This rail carries one end of every roller in a mattress conveyor. Measured from its underside, its middle and its upright face toward the rollers: fourteen roller shafts, with M10 threads in their ends, meet that face 42 mm up at a pitch of 175 mm. The rail rests on two 80 mm square legs centred 1,205 mm either side of the middle, and on a post 87.5 mm off the middle; all three reach 68 mm out from the face. A thin cover is held on top by M4 screws 56 mm out from the face, at 380 and 1,140 mm either side of the middle. Rollers and mattress put about 1.4 kN on it, evenly spread. It may stand up to 100 mm high, and 40 are needed a year.

Strength hardly matters here. Over the longest span, 1,293 mm, 1.4 kN spread on the rail gives about 117 N m, and a channel 90 high, 68 wide and 4 thick sees some 4 MPa. What counts is fourteen holes in line and room for a key.

I laser-cut the blank from mild steel, so that all the 11 mm holes come from one set-up, and fold it into a channel 2,490 mm long that ends flush with the legs. The flanges point away from the rollers: each M10 screw goes in from the open side, and a roller can be changed without moving the rail. The lower flange ends flush with the legs' outer faces and gives the weld its length.

The 4 mm sheet also holds more than five turns of M4, so the cover's four screws are tapped straight into the top flange.

CAD program (CadQuery, mm):

```python
"""Roller channel. Its web lies on y = 0, its flanges point to +y."""

import cadquery as cq

CLEARANCE = {3: 3.4, 4: 4.5, 5: 5.5, 6: 6.6, 8: 9, 10: 11, 12: 13.5, 16: 17.5, 24: 25}
CONVEYOR_LONG = 2490
CHANNEL = (90, 68, 4)
CHANNEL_FOOT = 765
ROLLER_Z = 807
ROLLER_COUNT = 14
ROLLER_PITCH = 175


def row(count, pitch):
    return [(k - (count - 1) / 2) * pitch for k in range(count)]


RAIL_COVER_BOLTS = row(4, 760)

high, wide, thick = CHANNEL

inside = (
    cq.Workplane("XY", origin=(0, thick, thick))
    .box(CONVEYOR_LONG, wide - thick, high - 2 * thick, centered=(True, False, False))
    .edges("|X and <Y")
    .fillet(thick)
)
roller_holes = (
    cq.Workplane("XZ", origin=(0, thick, ROLLER_Z - CHANNEL_FOOT))
    .pushPoints([(x, 0) for x in row(ROLLER_COUNT, ROLLER_PITCH)])
    .circle(CLEARANCE[10] / 2)
    .extrude(thick)
)
cover_holes = (
    cq.Workplane("XY", origin=(0, 0, high))
    .pushPoints([(x, wide - 12) for x in RAIL_COVER_BOLTS])
    .circle(4 / 2)
    .extrude(-thick)
)

channel = (
    cq.Workplane("XY")
    .box(CONVEYOR_LONG, wide, high, centered=(True, False, False))
    .edges("|X and <Y")
    .fillet(2 * thick)
    .cut(inside)
    .cut(roller_holes)
    .cut(cover_holes)
)

result = channel
```
